The right side of a circuit board router's guard needs a clear window. Take y from the machine's front and z from its deck.

The frame's outer edge runs from (0, 0) to (110, 377), (420, 427), (950, 427) and (950, 0). It is made of 20 mm bars with M4 slot nuts along their centre lines, and has one more post at y = 420 to 440. The pane lies on the frame's outside and may not stand past its edges, where a roof and a rear pane follow.

It keeps in glass dust and pieces of a broken bit, 3.2 mm thick and turning at 40,000 rpm. Static-sensitive boards pass close by. The room ranges from 15 to 35 °C, and the frame is aluminium. 40 a year.

The bit's rim moves at only π x 0.0032 x 667 = 6.7 m/s, so 3 mm polycarbonate is ample to stop a fragment, and it doesn't shatter as acrylic may. An antistatic grade keeps dust from clinging and spares the boards. It is routed under its protective film.

The outline follows the frame 1 to 2 mm inside its edges, with 3 mm corner radii. Sixteen screws hold it on the bars' centre lines, at most about 290 mm apart, so that it stays flat and tight.

Polycarbonate grows more than the frame, by about 0.042 mm per metre and degree. Over the 975 mm between the farthest screws, on the diagonal, and 20 degrees that is 0.82 mm. Holes of 5 mm round M4 screws allow 1 mm in all, so the pane doesn't buckle or crack at its holes.

The part in CadQuery (millimetres):

```python
"""Side pane."""

from math import atan2, cos, degrees, radians, sin
import cadquery as cq

DEPTH = 950
DECK = 960
SLIM = 20
PANE_T = 3
ROOF, ROOF_Y, KNEE = 1387, 420, (110, 1337)
SILL_TOP = DECK + SLIM
GUARD_POST_YS = (ROOF_Y + SLIM / 2, DEPTH - SLIM / 2)
WING_LEAN = degrees(atan2(KNEE[0], KNEE[1] - DECK))
WING_SLOPE = degrees(atan2(ROOF - KNEE[1], ROOF_Y - KNEE[0]))
PANE_HOLE = 5  # lets the panes grow with heat under their M4 screws
PANE_POST_ZS = (1105, 1225, 1345)
PANE_SILL_YS = (40, 215, 450, 685)

RISE = cq.Vector(0, sin(radians(WING_LEAN)), cos(radians(WING_LEAN)))
RUN = cq.Vector(0, cos(radians(WING_SLOPE)), sin(radians(WING_SLOPE)))
KNEE_MITRE = (90 - WING_LEAN - WING_SLOPE) / 2
WING_KNEE = cq.Vector(0, *KNEE) + (RUN - RISE).normalized() * (SLIM / 2 / cos(radians(KNEE_MITRE)))
WING_FRONT_LENGTH = (WING_KNEE.z - SILL_TOP) / RISE.z
WING_FOOT = WING_KNEE - RISE * WING_FRONT_LENGTH
WING_FRONT_SCREWS, WING_TOP_SCREWS = (45, 165, 285), (80, 230)
ROOF_SIDE_Y = (ROOF_Y + DEPTH) / 2
PANE_SCREWS = [
    *[(y, DECK + SLIM / 2) for y in PANE_SILL_YS],
    *[(y, z) for y in GUARD_POST_YS for z in PANE_POST_ZS],
    (ROOF_SIDE_Y, ROOF - SLIM / 2),
    *[(p.y, p.z) for p in [WING_FOOT + RISE * s for s in WING_FRONT_SCREWS]],
    *[(p.y, p.z) for p in [WING_KNEE + RUN * s for s in WING_TOP_SCREWS]],
]


def side_pane(rear, screws):
    """Drawn flat: its x is the machine's y, and its y is the height above the floor, where the deck lies at 960."""
    return (
        cq.Workplane("XY")
        .polyline([(2, DECK + 1), (rear, DECK + 1), (rear, ROOF - 1), (ROOF_Y, ROOF - 1), (KNEE[0] + 1, KNEE[1] - 1)])
        .close()
        .extrude(PANE_T)
        .edges("|Z")
        .fillet(3)
        .faces(">Z")
        .workplane(origin=(0, 0, 0))
        .pushPoints(screws)
        .hole(PANE_HOLE)
    )


result = side_pane(DEPTH - 1, PANE_SCREWS)
```
